Two sliding doors of a delivery robot run on one vertical rail at each side, each driven by two belts, one a side. This part carries one side's belt ends, door stops and end switches.

y is rearward from the rail's axis, z up from the cabin floor.

- It lies between a 20 mm upright and the rail, under the rail's M3 screws at z = 70, 195, 320, 445 and 570.
- Shafts in 16 mm flanged bearings at (43, 664) and (78, 664).
- Idlers on M5 screws at (43, 26.5) and (78, 26.5), adjustable by 3 mm up and down.
- M4 rubber stops at (26, 629), (26, 315), (95, 55) and (95, 369).
- M8 × 1 switches, on one side of the robot only, at y = 60.5, z = 620, 324, 64 and 360.
- The roof's underside is at z = 640, with a slot from y = 25 to 96.
- A door drive pulls with up to 50 N.
- Dry indoor air; the same part must fit both sides. 4,000 a year.

Belts, rail, stops and switches only work if they agree with each other, so I put all their holes in one flat plate. It is 3 mm 5052-H32 aluminium, laser cut. Being flat, the bare plate serves either side when turned over.

The laser leaves holes good enough for screws but not for bearings. The two seats are reamed to 15.99 mm, so the 16 mm rings press in. The four switch holes are tapped M8 × 1 in a jig, and M4 nuts for the stops are clinched in on the upright's side. The nuts give the plate a hand: half of the 4,000 get them on one face, half on the other.

The idlers sit in upright slots with 6 mm between end centres, which gives the asked 3 mm each way for belt tension.

The plate starts 10 mm above the floor and has shoulders 2 mm under the roof. Only a head 67 mm wide passes the 71 mm slot, up to the bearings.

Four windows of 54 × 84 mm between the switches take out about 0.14 kg.

CAD program (build123d, mm):

```python
"""Drive cheek. Carries one end of both door drives. Drawn flat: x runs rearward and y up; the rail's axis is x = -143, and the cabin floor is y = 265."""

from build123d import *

PLATE_T = 3
PLATE_Z = 44
WELL_TOP = PLATE_Z + PLATE_T
POST_L = 106.5
SHEET_T, DECK_Z = 2, WELL_TOP + POST_L
DECK_TOP = DECK_Z + SHEET_T
FLOOR_Z = DECK_TOP + POST_L
ROOF_Z = 905
FLOOR_TOP = FLOOR_Z + PLATE_T
UPRIGHT = 20
FRONT_UPRIGHT = (153, -143)
RAIL_Z = 585
RAIL_PITCH = 25
RAIL_SCREW_Z = [RAIL_Z + 5 * RAIL_PITCH * k for k in range(-2, 3)]
TRAVEL = 280
UPPER_CARRIER_Z = 877
LOWER_CARRIER_Z = 337
CARRIER_H = 32
CARRIER_REAR_Y = -40
SHAFT_Z = 929
UPPER_BELT_Y = -100
LOWER_BELT_Y = -65
PULLEY_TEETH = 20
BELT_PITCH = 3
PULLEY_D = 18.3
BELT_T = 1.3
BELT_L = 1335
IDLER_Z = SHAFT_Z - (BELT_L - PULLEY_TEETH * BELT_PITCH) / 2
BELT_RUN = (PULLEY_D + BELT_T) / 2
CLAMP_BOSS_X = 7
CLAMP_BOSS_Y = 9
CLAMP_BOSS_D = 6
STOP_D = 10
BEARING_D = 16
UPPER_CLAMP_Y, LOWER_CLAMP_Y = UPPER_BELT_Y - BELT_RUN - CLAMP_BOSS_X, LOWER_BELT_Y + BELT_RUN + CLAMP_BOSS_X
STOP_GAP = CLAMP_BOSS_Y + (CLAMP_BOSS_D + STOP_D) / 2
DOOR_ENDS = [(UPPER_CLAMP_Y, UPPER_CARRIER_Z, 1), (UPPER_CLAMP_Y, UPPER_CARRIER_Z - TRAVEL, -1),
             (LOWER_CLAMP_Y, LOWER_CARRIER_Z, -1), (LOWER_CLAMP_Y, LOWER_CARRIER_Z + TRAVEL, 1)]
DOOR_STOPS = [(y, z + way * STOP_GAP) for y, z, way in DOOR_ENDS]
END_SWITCHES = [((UPPER_BELT_Y + LOWER_BELT_Y) / 2, z + way * CARRIER_H / 4) for y, z, way in DOOR_ENDS]
CLEAR = {3: 3.4, 4: 4.5, 5: 5.5, 6: 6.6, 8: 9}
CLINCH = {4: (5.4, 7.9, 2), 6: (8.7, 11, 4)}  # shank, body, height


def outline(points, radius=0):
    """A polygon, with all its corners rounded."""
    with BuildSketch() as sketch:
        with BuildLine():
            Polyline(*points, close=True)
        make_face()
        if radius:
            fillet(sketch.vertices(), radius)
    face = sketch.face()
    return face if face.normal_at().Z > 0 else -face


CHEEK_HEAD = (UPPER_BELT_Y - 16, LOWER_BELT_Y + 16)
BELT_YS, BEARING_SEAT = (UPPER_BELT_Y, LOWER_BELT_Y), BEARING_D - 0.01

front, rear, foot, shoulder = FRONT_UPRIGHT[1] - UPRIGHT / 2, CARRIER_REAR_Y + 2, FLOOR_TOP + 10, ROOF_Z - 2
with BuildSketch() as sketch:
    add(outline([(front, foot), (rear, foot), (rear, shoulder), (CHEEK_HEAD[1], shoulder), (CHEEK_HEAD[1], SHAFT_Z + 15),
                 (CHEEK_HEAD[0], SHAFT_Z + 15), (CHEEK_HEAD[0], shoulder), (front, shoulder)], 1.5))
    with Locations(*[(sum(BELT_YS) / 2, z) for z in (405, 505, 710, 810)]):
        RectangleRounded(54, 84, 10, mode=Mode.SUBTRACT)
    with Locations(*[(y, IDLER_Z) for y in BELT_YS]):  # belt tension
        SlotCenterToCenter(6, CLEAR[5], rotation=90, mode=Mode.SUBTRACT)
    for points, d in (([(FRONT_UPRIGHT[1], z) for z in RAIL_SCREW_Z], CLEAR[3]), ([(y, SHAFT_Z) for y in BELT_YS], BEARING_SEAT), (DOOR_STOPS, CLINCH[4][0]), (END_SWITCHES, 8)):
        with Locations(*points):
            Circle(d / 2, mode=Mode.SUBTRACT)
with BuildPart() as cheek:
    extrude(sketch.sketch, PLATE_T)

result = cheek.part
```
